Between a toy drone's circuit board and its 3.9 g lithium pouch there is a gap of 1.3 mm, into which board parts hang 0.6 mm. Two identical pads, centred 6.6 mm ahead of and 4.8 mm behind the board's centre, must stop the 16 × 20 mm cell rattling on the floor of its bay, hold it in place while the housing is open, and still let it swell by 0.7 mm with age. The cell's upper face is covered in polyimide tape, the board area is wanted for components, and 200,000 pads are used a year.

Only a soft material can fill 1.3 mm today and 0.6 mm when the cell has swollen, so the pad is foam. It is cut 2 mm thick. Closing the housing squeezes it by 35 %, which keeps the cell pressed to its floor, and full swelling takes it to 70 %. A hard grade would load the pouch at that point, so the foam has to be soft.

Adhesive on both faces holds the cell to the board during assembly. Each pad is 3 × 7 mm, about 21 mm², a narrow strip that leaves most of the board to components. Two of them, 11.4 mm apart, keep the cell from rocking.

The shape is flat with one thickness, so a steel-rule die cuts it from self-adhesive strip. The corners are rounded at 0.6 mm so that they do not start to peel.

The model, in FreeCAD:

```python
"""Cell pad."""

import FreeCAD as App
import Part
from FreeCAD import Vector

PAD = (3, 7, 2)  # as cut
PAD_CORNER_R = 0.6

pad = Part.makeBox(*PAD, Vector(-PAD[0] / 2, -PAD[1] / 2, 0))
corners = [
    e for e in pad.Edges
    if abs(e.BoundBox.ZLength - PAD[2]) < 1e-3
]
pad = pad.makeFillet(PAD_CORNER_R, corners)

result = pad
Part.show(result)
```
